- Supports the free side of a scanner's moving carriage; a shaft elsewhere guides it.
- Datum: front one of two M3 threads in a steel floor; the other is 264 mm behind it. x right, y rear, z up from the floor.
- The carriage's shoe, 4 mm wide, runs along x = 13 mm from y = −43 to 271, on a 0.5 mm low-friction strip 7 mm wide. The strip's underside lies at z = 17.
- The carriage's floor passes at z = 19.
- Two 1.5 mm wires cross underneath near y = 240, below z = 5.
- Load: up to 5 N down, anywhere on the run. Sag under 0.1 mm.
- Dry indoor air; 200,000 a year.

The shoe needs a straight, level track, and the load is small, so the rail is one stamping in 1 mm galvanised steel.

A flat strip would sag, so the 10 mm wide top has one edge bent down into a 10 mm web along its full 320 mm. An angle also bends sideways under a downward load, which leaves an effective second moment of about 105 mm⁴, with the bend's rounded corner counted. Over the 240 mm between the legs, 5 N bends it by 5 x 240³/(48 x 210,000 x 105) = 0.07 mm, with some room left for twist.

The web stops 7 mm above the floor, and only two legs, each 24 mm wide, go down to the screws. The wires pass between them. The feet turn outward, away from the track, so a screwdriver reaches the 3.4 mm holes from above.

CAD program (FreeCAD, mm):

```python
"""Rail. The brief's datum, the front thread at the floor's top, lies at (-91, 90, 4) here."""

import FreeCAD as App
import Part
from FreeCAD import Vector

SHEET = 1
FOOT_H = 3
FLOOR = FOOT_H + SHEET
RAIL_X, RAIL_Y, RAIL_Z, RAIL_SCREWS = -78, (46, 366), 21, [(-91, 90), (-91, 354)]

web = RAIL_X - 6
bend = 2 * SHEET  # outer radius of the bends


def quarter_arc(start, end, centre):
    outward = (start + end - centre * 2).normalize()
    middle = centre + outward * start.distanceToPoint(centre)
    return Part.Arc(start, middle, end).toShape()


y0 = RAIL_Y[0]
centre = Vector(web + bend, y0, RAIL_Z - bend)
web_side = Part.makePolygon([
    Vector(web, y0, RAIL_Z - bend),
    Vector(web, y0, RAIL_Z - 10),
    Vector(web + SHEET, y0, RAIL_Z - 10),
    Vector(web + SHEET, y0, RAIL_Z - bend),
])
top_side = Part.makePolygon([
    Vector(web + bend, y0, RAIL_Z - SHEET),
    Vector(RAIL_X + 4, y0, RAIL_Z - SHEET),
    Vector(RAIL_X + 4, y0, RAIL_Z),
    Vector(web + bend, y0, RAIL_Z),
])
inner = quarter_arc(
    Vector(web + SHEET, y0, RAIL_Z - bend), Vector(web + bend, y0, RAIL_Z - SHEET), centre
)
outer = quarter_arc(
    Vector(web + bend, y0, RAIL_Z), Vector(web, y0, RAIL_Z - bend), centre
)
profile = Part.Wire([web_side, inner, top_side, outer])
rail = Part.Face(profile).extrude(Vector(0, RAIL_Y[1] - RAIL_Y[0], 0))

for x, y in RAIL_SCREWS:  # two legs; the harnesses pass between them
    y0 = y - 24 / 2
    centre = Vector(web - SHEET, y0, FLOOR + bend)
    foot_side = Part.makePolygon([
        Vector(web - SHEET, y0, FLOOR + SHEET),
        Vector(web + SHEET - 13, y0, FLOOR + SHEET),
        Vector(web + SHEET - 13, y0, FLOOR),
        Vector(web - SHEET, y0, FLOOR),
    ])
    web_side = Part.makePolygon([
        Vector(web + SHEET, y0, FLOOR + bend),
        Vector(web + SHEET, y0, RAIL_Z - 10),
        Vector(web, y0, RAIL_Z - 10),
        Vector(web, y0, FLOOR + bend),
    ])
    outer = quarter_arc(
        Vector(web - SHEET, y0, FLOOR), Vector(web + SHEET, y0, FLOOR + bend), centre
    )
    inner = quarter_arc(
        Vector(web, y0, FLOOR + bend), Vector(web - SHEET, y0, FLOOR + SHEET), centre
    )
    profile = Part.Wire([foot_side, outer, web_side, inner])
    leg = Part.Face(profile).extrude(Vector(0, 24, 0))
    hole = Part.makeCylinder(3.4 / 2, SHEET, Vector(x, y, FLOOR))
    rail = rail.fuse(leg.cut(hole))

result = rail.removeSplitter()
Part.show(result)
```
